The gripper's valves and junction box need a carrier on the side of the robot's elbow. Coordinates are x and z from the elbow axis, in mm.

Three M8 posts at (10, 146), (48, 128) and (48, 162) end 25 mm off the elbow's wall. Below them a cover with its screw heads stands up to 23.2 mm off the wall; its screw at (58, 97) has a 14 mm head and must stay in reach. A cable gland and two air unions come out of the wall at (20, 188), (46, 192) and (41, 215). They are 20 and 19 mm across flats, and end 25 and 20 mm off the wall.

To be carried, about 1.5 kg together:
- junction box, 76 × 120, centred at (-42, 218), four M4 on 20 × 100
- valve block, 92 × 84, at (118, 132), four M5 on 80 × 70
- small valve at (135, 200), two M4 at z = 186, 16 apart

They are fitted from outside. Spray, and quick arm moves. 1,500 a year.

Everything here lies in one plane, so a flat plate will do, with no bends. I cut it from 5 mm S235 by laser. At that thickness an M5 thread has six turns, so box and valves screw straight into the plate and nobody has to hold nuts in the 25 mm behind it. The threads are drilled and tapped in a jig, and the plate is painted against the spray.

The outline follows the three units. One five-sided window keeps gland and air unions, which end behind the plate, in reach and lets their lines through together, since three holes of their width would leave thin bridges and make the lines hard to thread.

The three post holes are 9 mm, which leaves the bolts some play. A 15 mm hole lies over the cover's screw at (58, 97), so that screw can be tightened with the plate on. The plate overlaps the cover's edge, though, and has to come off before the cover can.

The part in FreeCAD (millimetres):

```python
"""Dress plate, drawn lying flat: x and y are the brief's x and z from the elbow axis, and z = 0 is the face towards the elbow's wall."""

import math
import FreeCAD as App
import Part
from FreeCAD import Vector


def grid(us, vs):
    return [(u, v) for u in us for v in vs]


def shifted(points, centre):
    return [(centre[0] + u, centre[1] + v) for u, v in points]


SIDE_SCREWS = [(-153, 66), (-84, 126), (58, 97), (130, -55), (35, -61), (-57, -66), (-132, -26)]
DRESS_POSTS = [(10, 146), (48, 128), (48, 162)]
DRESS_PLATE = dict(outline=[(-78, 156, 6), (-40, 156, 10), (55, 86, 10), (174, 72, 8), (172, 180, 10), (78, 274, 8), (-78, 280, 6)], t=5,
                   window=[(4, 173, 10), (60, 178, 10), (60, 228, 10), (28, 228, 10), (4, 200, 10)])
BOX = dict(centre=(-42, 218), screws=grid((-10, 10), (-50, 50)))
VALVES = dict(centre=(118, 132), screws=grid((-40, 40), (-35, 35)))
HOLDING_VALVE = dict(centre=(135, 200), screws=grid((-8, 8), (-14,)))
DRESS_CUTS = [(m, shifted(unit["screws"], unit["centre"])) for unit, m in ((BOX, 4), (VALVES, 5), (HOLDING_VALVE, 4))]


def rounded(corners):
    """Start, middle and end of the arc at each corner (u, v, radius) of a polygon."""
    pts = [Vector(u, v, 0) for u, v, r in corners]
    arcs = []
    for k, (u, v, r) in enumerate(corners):
        tip = pts[k]
        a = (tip - pts[k - 1]).normalize()
        b = (pts[(k + 1) % len(pts)] - tip).normalize()
        bend = a.getAngle(b)
        reach = r * math.tan(bend / 2)
        arcs.append([tip - a * reach, tip + (b - a).normalize() * (r / math.cos(bend / 2) - r), tip + b * reach])
    return arcs


def sketch(corners):
    arcs = rounded(corners)
    edges = []
    for arc, following in zip(arcs, arcs[1:] + arcs[:1]):
        edges.append(Part.Arc(*arc).toShape())
        edges.append(Part.LineSegment(arc[-1], following[0]).toShape())
    return Part.Face(Part.Wire(edges))


def prism(height, corners):
    return sketch(corners).extrude(Vector(0, 0, height))


def rods(height, d, points):
    return [Part.makeCylinder(d / 2, height, Vector(u, v, 0)) for u, v in points]


t = DRESS_PLATE["t"]
plate = prism(t, DRESS_PLATE["outline"])
cutters = [prism(t, DRESS_PLATE["window"])]
cutters += rods(t, 9, DRESS_POSTS)
cutters += rods(t, 15, SIDE_SCREWS[2:3])  # passes the cover screw behind it
for d, points in DRESS_CUTS:
    cutters += rods(t, d, points)
for cutter in cutters:
    plate = plate.cut(cutter)

result = plate
Part.show(result)
```
